This is the outer arm of a door closer, turning at one end on an elbow and holding an adjustable M8 rod at the other. The elbow's axis and the foot of its plastic bush are the datums. The bush has a 16 mm collar up to 5.5 mm, then a 9.96 mm sleeve to 11.8 mm. Above it the elbow pin's head, 11.5 mm across, has a 90 degree cone that starts 9.6 mm wide at 12.2 mm; it must hold this arm down with 0.4 mm of float. The rod's axis lies 7 mm up. Its tip must be able to stand anywhere from 77 to 133 mm from the elbow, with at least 8 mm of thread engaged. Slams push along the rod with 1,220 N. It is used indoors, in plain sight, and 200,000 are made yearly.

One end wants a solid round for a long thread, the middle only a light beam. Drop forging gives both in one piece, and S235 is ample: the channel's roughly 80 mm² carries 1,220 N at about 15 MPa.

The beam is 16 mm wide and 13.5 mm high, open underneath, with walls of 2.2 mm or slightly more. The hollow also gives the rod's tip somewhere to go at short settings. Draft of 3.5 degrees outside and 5 degrees inside frees the dies. From 98 to 124 mm the section blends into an 11 mm round nose that ends at 141 mm; it is tapped M8 back to the hollow at 106 mm, 35 mm of thread. With the tip at 133 mm, 8 mm still holds.

At the elbow a step 5.5 mm high makes room for the bush's collar, and the sleeve runs in a reamed 10 mm hole. The top is countersunk to 13 mm at 90 degrees, which seats the pin's head without leaving a thin rim round it.

CAD program (build123d, mm):

```python
"""Forearm: x from the elbow's axis, z = 0 on the rod's axis, 7 mm above the foot of the bush."""

from math import cos, pi, radians, tan
from build123d import *

HEAD_RECESS = 13
COLLAR_H = 5.5
SLEEVE_D = 10
FORE_W, FORE_TOP, FORE_BOTTOM, FORE_R, FORE_EDGE, FORE_DRAFT, STEP_X = 16, 6.5, -7, 3, 0.8, 3.5, 9
CHANNEL_L, NOSE_X, FORE_L, NOSE_D = 98, 124, 141, 11
FORE_WALL, HOLLOW_END, HOLLOW_DRAFT = 2.2, 106, 5
ROD_M = 8


def turned(profile, plane=Plane.XY):
    """A round body about the plane's normal, from (diameter, height) corners."""
    with BuildPart() as part:
        with BuildSketch(Plane.XZ):
            Polygon(*[(d / 2, z) for d, z in profile], align=None)
        revolve(axis=Axis.Z)
    return plane.location * part.part


def stepped(steps, start, plane=Plane.XY, point=False):
    """A stepped bore from (diameter, end) pairs; it may end in a drill's point."""
    corners = [(0, start)]
    for d, end in steps:
        corners += [(d, corners[-1][1]), (d, end)]
    if point:
        corners[-1] = (d, end - 0.3 * d)
    return turned(corners + [(0, end)], plane)


def forearm_section(blend):
    """From the channel's section (0) to the round of the nose (1)."""
    def mix(channel, nose):
        return channel + (nose - channel) * blend
    r = NOSE_D / 2 - 0.1
    half, top, bottom = mix(FORE_W / 2, r), mix(FORE_TOP, r), mix(FORE_BOTTOM, -r)
    narrow = half - (top - bottom) * tan(radians(FORE_DRAFT)) * min(1, 4 * (1 - blend))
    with BuildSketch() as section:
        Polygon((-half, bottom), (half, bottom), (narrow, top), (-narrow, top), align=None)
        fillet(section.vertices().group_by(Axis.Y)[-1], mix(FORE_R, r - 0.1))
        fillet(section.vertices().group_by(Axis.Y)[0], mix(FORE_EDGE, r - 0.1))
    return section.sketch


FORE_BLEND = [(CHANNEL_L + (NOSE_X - CHANNEL_L) * k / 6, (1 - cos(pi * k / 6)) / 2) for k in range(7)]


def forearm_forging():
    with BuildPart() as forearm:
        for x, blend in FORE_BLEND:
            with BuildSketch(Plane.YZ.offset(x)):
                add(forearm_section(blend))
        loft()
        with BuildSketch(Plane.YZ):
            add(forearm_section(0))
        extrude(amount=CHANNEL_L)
        with BuildSketch(Plane.YZ):
            add(forearm_section(0))
            split(bisect_by=Plane.YZ)
        revolve(axis=Axis.Z, revolution_arc=180)
        add(turned([(0, CHANNEL_L), (NOSE_D, CHANNEL_L), (NOSE_D, FORE_L - 0.4), (ROD_M, FORE_L), (0, FORE_L + 1)], Plane.YZ))
        with BuildSketch(Plane.XY.offset(FORE_BOTTOM)), Locations(((STEP_X + FORE_R + HOLLOW_END) / 2, 0)):  # open underneath
            RectangleRounded(HOLLOW_END - STEP_X - FORE_R, FORE_W - 2 * FORE_WALL, 4.5)
        hollow = extrude(amount=FORE_TOP - FORE_BOTTOM - FORE_WALL, taper=HOLLOW_DRAFT, mode=Mode.PRIVATE)
        add(hollow.fillet(FORE_R, hollow.edges().group_by(Axis.Z)[-1]), mode=Mode.SUBTRACT)
        with BuildSketch(Plane.XZ):  # step for the bush's collar
            Polygon((-FORE_W, FORE_BOTTOM - 1), (STEP_X, FORE_BOTTOM - 1), (STEP_X - 0.8, FORE_BOTTOM + COLLAR_H),
                    (-FORE_W, FORE_BOTTOM + COLLAR_H), align=None)
        extrude(amount=FORE_W, both=True, mode=Mode.SUBTRACT)
    return forearm.part


with BuildPart() as forearm:
    add(forearm_forging())
    with Locations((0, 0, FORE_TOP)):  # countersunk, so that no thin rim stands round the pin's head
        CounterSinkHole(SLEEVE_D / 2, HEAD_RECESS / 2, counter_sink_angle=90)
    add(stepped([(ROD_M, FORE_L + 2)], CHANNEL_L, Plane.YZ), mode=Mode.SUBTRACT)

result = forearm.part
```
